Seal wanted between a cable gland plate and the side of an electrical enclosure.

- The gland plate is 3 mm aluminium, 86 x 218 mm with 8 mm corners.
- It faces a flat, painted steel frame with an opening of 66 x 168 mm, also with 8 mm corners, centred on the plate. The opening must stay free for cables.
- Four M8 studs stand at 62 x 193 mm about the same centre. Each carries a steel sleeve, 12 mm across and 4 mm long, on which the plate stops when its nut is tightened.
- The joint must keep out dust and water jets (IP55), indoors at 35 °C, and seal again after the plate has been off for drilling or cabling.
- Nothing but the four nuts presses the plate down.
- Each enclosure has two such plates; 4,000 seals a year.

The sleeves fix the gap at 4 mm, so the seal's thickness sets its squeeze. At 6 mm it is pressed by a third, whoever tightens the nuts.

Soft closed-cell EPDM foam suits a plate that is held only at its corners, with studs 193 mm apart. Solid rubber squeezed as far would push with roughly 1 MPa x 7,200 mm² = 7 kN and bow the 3 mm plate between the studs. Closed cells keep water from soaking through, and the foam recovers when the plate comes off.

The outline is that of the plate and the window that of the opening, so the foam uses all the land there is: 10 mm along the sides and 25 mm at the ends. The four holes are 12 mm and fit round the sleeves, which also locate the gasket during assembly. At least 6 mm of foam remains between each hole and the outer edge.

It is one closed ring without joints, cut in one stroke on a steel-rule die.

The model, in OpenSCAD:

```openscad
// Gland gasket.

$fn = 96;

FLANGE = [86, 218];
OPENING = [66, 168];
FLANGE_BOLTS = [for (a = [-1, 1], b = [-1, 1]) [a * 62 / 2, b * 193 / 2]];
FLANGE_FOAM = 6;
SLEEVE_D = 12;
CORNER_R = 8;
eps = 0.01;

module rounded_rectangle(size, radius) {
    offset(r = radius)
        square([size[0] - 2 * radius, size[1] - 2 * radius], center = true);
}

module holes(d, places, t) {
    for (p = places)
        translate([p[0], p[1], -eps])
            cylinder(d = d, h = t + 2 * eps);
}

module window(size, radius, t) {
    translate([0, 0, -eps])
        linear_extrude(height = t + 2 * eps)
            rounded_rectangle(size, radius);
}

module flange(t, hole) {
    difference() {
        linear_extrude(height = t)
            rounded_rectangle(FLANGE, CORNER_R);
        holes(hole, FLANGE_BOLTS, t);
    }
}

module gasket() {
    difference() {
        flange(FLANGE_FOAM, SLEEVE_D);
        window(OPENING, CORNER_R, FLANGE_FOAM);
    }
}

gasket();
```
